This plate carries a magnetic chuck and tilts from 0 to 60° on a hinge. The angle depends on two parallel roll axes 127 mm apart, within 0.005.

Datum: the middle of the chuck's flat underside. Both axes lie 22.8 below it, the gauge roll's at y = -60.3 and the hinge's at y = 66.7. All rolls are 15.875 diameter with M5 threads facing up: the gauge roll's at x = 0 and ±48, the two hinge sleeves' at ±56 and ±68.5. The sleeves span x = 31.8 to 75.7 each side. Between them is a fixed roll that must not touch.

The chuck has M5 threads at (±70.4, ±45) and 5 mm dowels standing out 6.4 at (±70.4, 0); their spacing may vary by 1 mm either way. A strap clamps flat on the right side, 76.2 out, with an M6 screw at y = 27.5, 6.3 down, and carries 1.1 kN. Stops need two 1/4-20 holes in the front edge, 122 apart. Coolant; 200 a year.

The 0.005 mm between the axes governs, so both rolls sit in 90° Vs ground in one holding. The material is 42CrMo4, bought quenched and tempered: it is milled, drilled and ground without a hardening run that could warp it.

The plate is 152.4 mm square and 18 thick. That thickness takes a 3.2 mm deep roll seat, 9 mm of screw grip and a 5.8 mm counterbore that sinks the roll screws' heads below the chuck. A pocket 71.5 mm long clears the fixed roll by 0.6.

The left dowel enters a round 5.02 hole. The right one enters a 7 mm slot along the line between them, so spacing is free while the flanks keep the chuck square. The chuck's screws come from below, in counterbores 8 mm deep. The front holes are tapped only 11 deep, since the tap drill's hole then ends 1.1 mm from the gauge roll's seat.

CAD program (FreeCAD, mm):

```python
"""Tilting plate."""

import FreeCAD as App
import Part
from FreeCAD import Vector
from math import sqrt

INCH = 25.4
M6 = (6, 1, 5)
UNC_QUARTER = (6.35, 1.27, 5.1)  # 1/4-20 UNC, for stop rails
M5_CLEAR = 5.5
M5_CBORE = 9.5
PILOT = 2.5  # a tap drill goes this much deeper than its thread
SIDE = 6 * INCH
CENTRES = 5 * INCH
ROLL_D = 5 / 8 * INCH
SEAT_DEPTH, SEAT_SLOT = INCH / 8, 3  # each roll lies this deep in a ground 90 degree V with a wheel relief
SEAT_W = ROLL_D * (sqrt(2) - 1) + 2 * SEAT_DEPTH
SEAT_RELIEF = 0.6  # where the other half of the hinge turns
ROLL_Y = -SIDE / 2 + ROLL_D
HINGE_Y = ROLL_Y + CENTRES
HINGE_L = 63.5
ROLL_SCREWS = (-48, 0, 48)
SLEEVE_SCREWS = (56, 68.5)
ROLL_GRIP = 9
EDGE_TAP = 14
EDGE_HOLE_X = 61
PLATE_T = 18
AXIS_DROP = PLATE_T - SEAT_DEPTH + ROLL_D / 2
PLATE_HOLE_DROP, PLATE_CSK = 8.3, 7.8
PLATE_TAP = 11  # the front holes end short of the gauge roll's seat
CLAMP_Y = 27.5
CLAMP_DROP = 6.3
WALL_SCREW_X = 70.4
CHUCK_SCREW_Y = (-45, 45)
CHUCK_GRIP = 10
DOWEL_D = 5
DOWEL_DEPTH = 7.5
DOWEL_SLIP = DOWEL_D + 0.02
DOWEL_SLOT_L = 7  # the left dowel has a round hole and the right one a slot, which frees their distance
CHUCK_SCREWS = [(x, y) for x in (-WALL_SCREW_X, WALL_SCREW_X) for y in CHUCK_SCREW_Y]
DOWELS = [(-WALL_SCREW_X, 0), (WALL_SCREW_X, 0)]
SEAT_SCREWS = [(x, ROLL_Y) for x in ROLL_SCREWS] + [(s * x, HINGE_Y) for s in (-1, 1) for x in SLEEVE_SCREWS]

DOWN = Vector(0, 0, -1)
UP = Vector(0, 0, 1)


def tapped(body, points, direction, thread, depth, countersink=None):
    """A blind tapped hole at each point of a face."""
    for point in points:
        body = body.cut(Part.makeCylinder(thread[0] / 2, depth, point, direction))
        if countersink:
            body = body.cut(Part.makeCone(countersink / 2, 0, countersink / 2, point, direction))
        body = body.cut(Part.makeCylinder(thread[2] / 2, depth + PILOT, point, direction))
    return body


def counterbored(body, points, direction, cbore_depth):
    """An M5 clearance hole through the plate at each point, with a counterbore."""
    for point in points:
        body = body.cut(Part.makeCylinder(M5_CLEAR / 2, PLATE_T, point, direction))
        body = body.cut(Part.makeCylinder(M5_CBORE / 2, cbore_depth, point, direction))
    return body


def vee_seat(y):  # about the roll's axis: both flanks are tangent to the roll
    reach = ROLL_D / sqrt(2)
    half = SEAT_SLOT / 2
    profile = [
        (-reach, 0),
        (-half, reach - half),
        (-half, reach),
        (half, reach),
        (half, reach - half),
        (reach, 0),
        (-reach, 0),
    ]
    wire = Part.makePolygon([Vector(-SIDE / 2, y + dy, dz - AXIS_DROP) for dy, dz in profile])
    return Part.Face(wire).extrude(Vector(SIDE, 0, 0))


def hinge_room():  # between the sleeves' seats in the tilting plate
    length, width = HINGE_L + 8, SEAT_W + 2 * SEAT_RELIEF
    corner = Vector(-length / 2, HINGE_Y - width / 2, -PLATE_T)
    room = Part.makeBox(length, width, SEAT_DEPTH + SEAT_RELIEF, corner)
    upright = [e for e in room.Edges if abs(e.tangentAt(e.FirstParameter).z) > 0.9]
    return room.makeFillet(3.5, upright)


def dowel_slot(x, y):
    r = DOWEL_SLIP / 2
    half = DOWEL_SLOT_L / 2 - r
    a, b = Vector(x - half, y - r, 0), Vector(x + half, y - r, 0)
    c, d = Vector(x + half, y + r, 0), Vector(x - half, y + r, 0)
    wire = Part.Wire([
        Part.LineSegment(a, b).toShape(),
        Part.Arc(b, Vector(x + half + r, y, 0), c).toShape(),
        Part.LineSegment(c, d).toShape(),
        Part.Arc(d, Vector(x - half - r, y, 0), a).toShape(),
    ])
    return Part.Face(wire).extrude(Vector(0, 0, -DOWEL_DEPTH))


plate = Part.makeBox(SIDE, SIDE, PLATE_T, Vector(-SIDE / 2, -SIDE / 2, -PLATE_T))
plate = plate.cut(vee_seat(ROLL_Y)).cut(vee_seat(HINGE_Y))
plate = plate.cut(hinge_room())
plate = counterbored(plate, [Vector(x, y, 0) for x, y in SEAT_SCREWS], DOWN, PLATE_T - SEAT_DEPTH - ROLL_GRIP)
plate = plate.cut(Part.makeCylinder(DOWEL_SLIP / 2, DOWEL_DEPTH, Vector(*DOWELS[0], 0), DOWN))
# along the line of the dowels, so that its flanks keep the plate square
plate = plate.cut(dowel_slot(*DOWELS[1]))
plate = counterbored(plate, [Vector(x, y, -PLATE_T) for x, y in CHUCK_SCREWS], UP, PLATE_T - CHUCK_GRIP)

front = [Vector(x, -SIDE / 2, -PLATE_HOLE_DROP) for x in (-EDGE_HOLE_X, EDGE_HOLE_X)]
right = [Vector(SIDE / 2, CLAMP_Y, -CLAMP_DROP)]
plate = tapped(plate, front, Vector(0, 1, 0), UNC_QUARTER, PLATE_TAP, PLATE_CSK)
plate = tapped(plate, right, Vector(-1, 0, 0), M6, EDGE_TAP)

result = plate.removeSplitter()
Part.show(result)
```
